A survey boat's power board, main switch and fan are to be built up on the bench and fitted as one unit. This part carries them. Datum: its centre, x forward, y to port.

- It rests on three lengthwise rails, 12 mm wide, at y = 0 and ±110. M4 threads lie at (±61, ±110).
- Cross beams limit it to x = ±93; cable clips begin at y = ±135.
- Power board, 108 x 200 mm, centred at (32, 0), M3 fixings at (-17, ±42), (6, ±95), (6, 0), (81, ±24), (81, ±80).
- Main switch: M3 fixings on a 44 mm square about (-55, 0).
- Fan: M3 fixings on a 32 mm square about (-55, 80). It must draw air through.
- All units stand 8 mm above the rails, and air must reach the board's underside.
- Load: 0.4 kg at three times its weight.
- Damp, salty air; 40 a year.

The load is only 12 N on three rails, so a flat plate is enough. I laser-cut it from 1.5 mm 5052-H32 aluminium, which resists salt air and is soft enough for self-clinching standoffs.

The plate is 176 x 244 mm with 8 mm corners. That leaves 5 mm to each cross beam and covers the outer rails. Four 4.5 mm holes give the M4 screws some play on the rails.

Seventeen 4.2 mm holes take clinched M3 standoffs: nine for the board, four each for switch and fan. These are flush underneath, so the one above the middle rail doesn't lift the plate, and every unit can be screwed on from above.

One 32 mm opening lies under the fan and eight more under the board. They let air circulate through the space below the tray. The openings stay clear of the rails, so none is blocked and the plate keeps its full bearing there.

The model, in FreeCAD:

```python
"""Power tray."""

import FreeCAD as App
import Part
from FreeCAD import Vector

M4_CLEAR = 4.5
RAIL_Y = 110
TRAY_T = 1.5
TRAY_R = 8
TRAY_SCREWS = 122
STANDOFF_D = 4.2
POWER_TRAY = (176, 244)
BOARD_X = 32
BOARD_SIZE = (108, 200, 1.6)
BOARD_HOLES = [(x, hand * y) for x, y in ((-49, 42), (-26, 95), (49, 24), (49, 80)) for hand in (1, -1)] + [(-26, 0)]
SWITCH_AT = (-55, 0)
SWITCH_HOLES = 44
FAN_AT = (-55, 80)
FAN_HOLES = 32
SIDES = (1, -1)  # port, starboard


def grid(at, dx, dy):
    return sorted({(at[0] + i * dx / 2, at[1] + j * dy / 2) for i in SIDES for j in SIDES})


SWITCH_STANDS, FAN_STANDS = grid(SWITCH_AT, SWITCH_HOLES, SWITCH_HOLES), grid(FAN_AT, FAN_HOLES, FAN_HOLES)
POWER_STANDS = [(BOARD_X + x, y) for x, y in BOARD_HOLES] + SWITCH_STANDS + FAN_STANDS
TRAY_HOLES = grid((0, 0), TRAY_SCREWS, 2 * RAIL_Y)
size = POWER_TRAY
stands = POWER_STANDS
airways = [FAN_AT, *grid((BOARD_X, 0), BOARD_SIZE[0] / 2.5, BOARD_SIZE[1] / 1.5), *grid((BOARD_X, 0), BOARD_SIZE[0] / 2.5, BOARD_SIZE[1] / 4)]

plate = Part.makeBox(size[0], size[1], TRAY_T, Vector(-size[0] / 2, -size[1] / 2, 0))
plate = plate.makeFillet(TRAY_R, [e for e in plate.Edges if e.BoundBox.ZLength > TRAY_T / 2])

holes = []
for points, diameter in ((TRAY_HOLES, M4_CLEAR), (stands, STANDOFF_D), (airways, FAN_HOLES)):
    holes += [Part.makeCylinder(diameter / 2, TRAY_T + 2, Vector(x, y, -1)) for x, y in points]

result = plate.cut(holes)
Part.show(result)
```
